- Return wheel at the undriven end of a rubber track on a field rover.
- The belt's inner face must run 46 mm from the axis.
- Two rows of lugs inside the belt, 6 mm high, have 47 mm between them. This wheel runs in that gap and guides the belt.
- It turns on a fixed axle through two 6001 bearings (12 x 28 x 8 mm), whose outer faces are 23 mm from the wheel's middle. The axle has a 16 mm collar between them.
- Loads: belt tension up to 2 x 230 N when driving forward, and 380 N from the ground when the rover rests on two corners.
- Skidding also pushes the wheel sideways.
- Stones and mud get inside the track; summer sun warms it.
- Yearly need: four.

The belt sets a drum of 92 mm. I make it 46 mm wide, which leaves 0.5 mm to each row of lugs, with 1 mm chamfers that lead them past the edges.

Acetal turned from rod runs quietly on rubber, needs no coating and is far lighter than steel. It grows more than a steel bearing when warm, so the seats are bored 0.1 mm under the bearings' 28 mm to keep their grip in the sun.

Each seat is 8 mm deep and ends at a shoulder with a 22 mm bore. The shoulder supports the outer ring against side thrust and clears the 16 mm collar by 3 mm all round.

Eight 20 mm holes on a 31 mm radius take out weight. They leave a 5 mm rim under the belt, 3.7 mm webs between them and 7 mm round the bearings.

The model, in OpenSCAD:

```openscad
// Idler.

$fn = 192;

EDGE_BREAK = 0.5;
WHEEL_R = 46;
WHEEL_W = 46;
BIG_BEARING = [12, 28, 8, 17.1];
DRUM_FIT = 0.1;
IDLER_BORE = 22;
IDLER_HOLES = [8, 20, 31];  // lightening holes: how many, across, from the axis
eps = 0.01;

// The [r, z] outline of turned steps, each [diameter, from, to], with a lead-in chamfer at both ends.
function stepped(runs, inside = false, edge = EDGE_BREAK) =
    let (
        line = [for (run = runs) for (z = [run[1], run[2]]) [run[0] / 2, z]],
        last = len(line) - 1,
        lean = inside ? edge : -edge
    )
    [
        line[0] + [lean, 0],
        line[0] + [0, edge],
        each [for (i = [1 : 1 : last - 1]) line[i]],
        line[last] - [0, edge],
        line[last] + [lean, 0]
    ];

function bearing_seats(bearing, bore) =
    let (
        seat = bearing[1] - DRUM_FIT,
        shoulder = WHEEL_W / 2 - bearing[2]
    )
    stepped([
        [seat, -WHEEL_W / 2, -shoulder],
        [bore, -shoulder, shoulder],
        [seat, shoulder, WHEEL_W / 2]
    ], inside = true);

// The face that is revolved about Z.
module half_section(outside, inside) {
    polygon(concat(outside, [for (i = [len(inside) - 1 : -1 : 0]) inside[i]]));
}

module idler() {
    difference() {
        rotate_extrude()
            half_section(
                stepped([[2 * WHEEL_R, -WHEEL_W / 2, WHEEL_W / 2]], edge = 1),
                bearing_seats(BIG_BEARING, IDLER_BORE)
            );

        for (i = [0 : IDLER_HOLES[0] - 1])
            rotate([0, 0, i * 360 / IDLER_HOLES[0]])
                translate([IDLER_HOLES[2], 0, 0])
                    cylinder(d = IDLER_HOLES[1], h = WHEEL_W + 2 * eps, center = true);
    }
}

idler();
```
